A fork carrier grips its upright pivot with two lugs. This job is the lower one; 40 a year.

Measure from the pivot's axis, y toward the forks. The lug stands out from the carrier's flat rear face at y 130. In its bore slides a steel sleeve, 62 mm outside and 34 mm long, which a nut below pushes upward to set the pivot's bearings. The sleeve must stand out 2 mm at each end of the bore and move freely. The upper lug sits 353 mm higher on the same face and carries the weight.

A full load on the forks presses this lug against the pivot with 38 kN along y. The carrier turns through 180°, and the arm above is narrow, so keep the free end round and within 80 mm of the axis.

Since the sleeve is 34 mm long and must show 2 mm at either end, the lug is 30 mm thick. I flame-cut it from S355 plate and weld it to the carrier.

It is 148 mm wide and runs 74 mm past the axis, where 70 mm corner radii make the free end nearly a half circle. That leaves 43 mm of metal round the bore. The load is mild: 38,000 / (62 × 30) = 20 MPa between sleeve and bore, and 38,000 / (148 × 30) = 9 MPa in the body. The width mainly gives a long weld at the carrier's face.

The bore is 62.03 mm, so the sleeve slides with little play. It is cut after welding, in line with the upper lug; otherwise a slight tilt would jam the sleeve and the nut could not set the bearings. The lug has no thread, as it holds nothing axially.

The model, in FreeCAD:

```python
"""Lower lug."""

import FreeCAD as App
import Part
from FreeCAD import Vector

SLIP = 0.03
LUG_T = 30
SLEEVE_D = 62
CARRIER_BACK = 130

bore = SLEEVE_D

lug = Part.makeBox(148, 74 + CARRIER_BACK, LUG_T, Vector(-74, -74, 0))
corners = [e for e in lug.Edges
           if abs(e.CenterOfMass.z - LUG_T / 2) < 0.001 and e.CenterOfMass.y < 0]
lug = lug.makeFillet(70, corners)
lug = lug.cut(Part.makeCylinder((bore + SLIP) / 2, LUG_T + 2, Vector(0, 0, -1)))

result = lug
Part.show(result)
```
